Where a 6.5 mm signal lead leaves the cast rear cover of a servo motor, the opening must be closed against drips and 1 mm wires, and the lead kept off the metal edge. The datum is the lead's centreline where it crosses the cover's outer face: the cover wall is 2.5 mm thick, its notch is 9 mm wide with a round end about the lead, and it opens with 3° a side toward a gasket face 4.65 mm away, beyond which the next casting starts at 5.5 mm. The lead is threaded before the cover goes on, the motor runs at up to about 95 °C near oil, and 20,000 a year are needed.

Oil and a tight fit call for rubber, so I mould it in NBR. A waist 2.6 mm long takes the 2.5 mm wall between two lips. It has the notch's own outline but is 9.5 mm wide, so it is squeezed by 0.5 mm. Because the notch is open, the grommet slides in from the side with its lead already through.

Below the outer face it is cut flat at 4.8 mm, 0.15 mm past the gasket face, so closing the cover presses it onto the gasket. The outer lip stays round at 12 mm; its 6 mm radius laps the next casting by 0.5 mm at the middle, and reaches it over a width of 4.8 mm. It doesn't cover the notch's two corners at the gasket face, which lie 6.6 mm from the lead's centreline: there the squeezed waist, pressed onto the gasket, closes the opening, with the 12 mm wide inner lip behind it. The bore is 6.2 mm and grips the lead by 0.3 mm. Outside, a cone rises to 12 mm and thins to 9 mm, so the lead bends gradually.

The part in OpenSCAD (millimetres):

```openscad
// Encoder grommet.

$fn = 96;
eps = 0.01;

GASKET_AT = 118;
DRAFT_IN = 3;
GASKET_T = 1;
GASKET_SQUEEZE = 0.15;
COVER_AT = GASKET_AT + GASKET_T - GASKET_SQUEEZE;
COVER_WALL = 2.5;
SIGNAL_AT = 123.5;
SIGNAL_D = 6.5;
NOTCH_W = 9;
GROMMET_D = 12;
GROMMET_LIP = 1.5;
GROMMET_NECK_D = 10.5;
GROMMET_TIP_D = 9;
GROMMET_H = 12;
GROMMET_WAIST = COVER_WALL + 0.1;
GROMMET_SQUEEZE = 0.5;
JACKET_GRIP = 0.3;

function slope(length, angle) = length * tan(angle);

// Round about the origin, and straight from there along y.
module u_shape(width, length) {
    circle(d = width);
    translate([-width / 2, 0]) square([width, length]);
}

// Round about the origin, and opening with its draft toward y.
module notch_outline(width) {
    mouth = width / 2 + slope(NOTCH_W, DRAFT_IN);
    circle(d = width);
    polygon([[-width / 2, 0], [width / 2, 0], [mouth, NOTCH_W], [-mouth, NOTCH_W]]);
}

to_gasket = SIGNAL_AT - COVER_AT + GASKET_SQUEEZE;

module grommet() {
    difference() {
        union() {
            rotate_extrude()
                polygon([
                    [0, 0],
                    [GROMMET_D / 2, 0],
                    [GROMMET_D / 2, GROMMET_LIP],
                    [GROMMET_NECK_D / 2, GROMMET_LIP + 1],
                    [GROMMET_TIP_D / 2, GROMMET_H],
                    [0, GROMMET_H]
                ]);
            // waist and inner lip, cut flat at the gasket
            difference() {
                union() {
                    translate([0, 0, -GROMMET_WAIST])
                        linear_extrude(GROMMET_WAIST)
                            notch_outline(NOTCH_W + GROMMET_SQUEEZE);
                    translate([0, 0, -GROMMET_WAIST - GROMMET_LIP])
                        linear_extrude(GROMMET_LIP)
                            u_shape(GROMMET_D, to_gasket);
                }
                translate([-GROMMET_D, to_gasket, -GROMMET_D])
                    cube([2 * GROMMET_D, GROMMET_D, GROMMET_D + eps]);
            }
        }
        cylinder(d = SIGNAL_D - JACKET_GRIP, h = 2 * (GROMMET_H + eps), center = true);
    }
}

grommet();
```
